An air gauge reads the pressure in the throat of a small venturi, and this is the venturi's front half. It sits in a Ø9 bore, against a shoulder with a Ø7 passage, and distances run downstream from there. Through the passage comes an adjusting needle that tapers from Ø4 to Ø0.5 over 4.5 mm; its point reaches 3.5 mm in, and at most 4.2. The rear half bears on this one at 4 mm, has a Ø6 socket and a flat floor at 7 mm, and is clamped from behind. The throat's pressure must leave through a ring gap 0.1 mm wide at that floor, into a small chamber whose taps lie at 6.5 mm. An O-ring of 1.5 mm cord seals the bore. The air is filtered, at 3 bar, and while gauging the jets downstream open 0.72 mm² at most. Sixty are needed a year.

The throat must not choke before the jets do. At Ø1 it has 0.79 mm² against their 0.72, so the jets stay in charge.

Drilling a tap into a 1 mm throat would leave a burr that upsets the reading. Instead the throat simply ends at 6.9 mm, and the rear half's floor at 7 leaves the 0.1 mm ring gap. The tip is Ø4 there, which forms the ring chamber inside the Ø6 socket. Just upstream of it a Ø5.98 spigot centres the two halves.

I turn it from brass bar, which cuts cleanly at this size. Tip, spigot and throat are cut in one holding, so gap and throat stay true to each other. The mouth comes from the other end: a 60° cone from Ø5.5, in which the needle throttles the air without touching. The body is Ø8.92, with the O-ring's groove between 1 and 3 mm, where the cone still leaves 0.98 mm of wall at the thinnest.

The part in CadQuery (millimetres):

```python
"""Venturi inlet."""

import math
import cadquery as cq

THROAT_D = 1
TAP_X = 6.5
VENTURI_BORES, VENTURI_PLAY = (9, 10), 0.08  # the bores round the front and the rear half, and the play in them
VENTURI_RINGS = (2, 11)
RING_GROOVE = 2
RING_DEPTH = 1.2

VENTURI_NOSE = VENTURI_BORES[0] - VENTURI_PLAY
VENTURI_JOINT = 4
VENTURI_SOCKET = 6
VENTURI_TIP = 4
CHAMBER_FROM, SLIT_X = TAP_X - 0.5, TAP_X + 0.4
VENTURI_MOUTH = 5.5
VENTURI_CONE = (VENTURI_MOUTH - THROAT_D) / 2 / math.tan(math.radians(30))
NOSE_CHAMFER, SOCKET_CHAMFER = 0.3, 0.2
SOCKET_R = (VENTURI_SOCKET - 0.02) / 2

INLET_OUT = [
    (0, VENTURI_NOSE / 2 - NOSE_CHAMFER),
    (NOSE_CHAMFER, VENTURI_NOSE / 2),
    (VENTURI_JOINT, VENTURI_NOSE / 2),
    (VENTURI_JOINT, SOCKET_R),
    (CHAMBER_FROM - SOCKET_CHAMFER, SOCKET_R),
    (CHAMBER_FROM, SOCKET_R - SOCKET_CHAMFER),
    (CHAMBER_FROM, VENTURI_TIP / 2),
    (SLIT_X, VENTURI_TIP / 2),
]
INLET_IN = [(0, VENTURI_MOUTH / 2), (VENTURI_CONE, THROAT_D / 2), (SLIT_X, THROAT_D / 2)]

ring_groove = (
    cq.Workplane("YZ", origin=(VENTURI_RINGS[0] - RING_GROOVE / 2, 0, 0))
    .circle((VENTURI_NOSE + 1) / 2)
    .circle(VENTURI_BORES[0] / 2 - RING_DEPTH)
    .extrude(RING_GROOVE)
)

result = (
    cq.Workplane("XY")
    .polyline(INLET_OUT + INLET_IN[::-1])
    .close()
    .revolve(360, (0, 0, 0), (1, 0, 0))
    .cut(ring_groove)
)
```
